- Job: keep dust and splashes out of an electrical box where it closes against its mounting plate.
- Datum: centre of the plate's flat face.
- The plate is 285 × 145 mm with 3 mm corners.
- A flat steel frame faces it, 286 × 146 mm outside with a 266 × 126 mm opening. Posts hold the two exactly 2 mm apart when the box is screwed on.
- Four posts, 8 mm across flats, pass at (±127, ±57) and must stay free.
- The box is opened now and then for wiring, and must seal again.
- 5 to 40 °C, in a welding workshop. 300 a year.

The posts set the gap, so the seal must fill 2 mm without much force. Closed-cell foam does that: it takes up unevenness in welded sheet and doesn't soak up water. Solid rubber would push much harder on the thin frame for the same squeeze.

I take 3 mm sheet, which the gap compresses by a third. The opening matches the frame's, 266 × 126 mm, and leaves the posts free. Outside it measures 281 × 141 mm, so the band is 7.5 mm wide. That leaves 2 mm to the plate's edge, where the foam can bulge without being pinched by the box wall. The piece is one closed ring with no joint to leak, cut from sheet with a simple knife tool.

The model, in CadQuery:

```python
"""Box gasket."""

import cadquery as cq

SHEET = 2

BOX_WIDTH = 290
BOX_HEIGHT = 150
BOX_INSIDE, BOX_LIP = (BOX_WIDTH - 2 * SHEET, BOX_HEIGHT - 2 * SHEET), 10  # a frame of this width is welded into the box
BOX_GASKET = (3, 2)


def rounded(width, height, radius, thickness):
    return cq.Workplane("XY").rect(width, height).extrude(thickness).edges("|Z").fillet(radius)


def lip_window():
    return rounded(*(v - 2 * BOX_LIP for v in BOX_INSIDE), 3, BOX_GASKET[0])


result = rounded(*(v - 5 for v in BOX_INSIDE), 5, BOX_GASKET[0]).cut(lip_window())
```
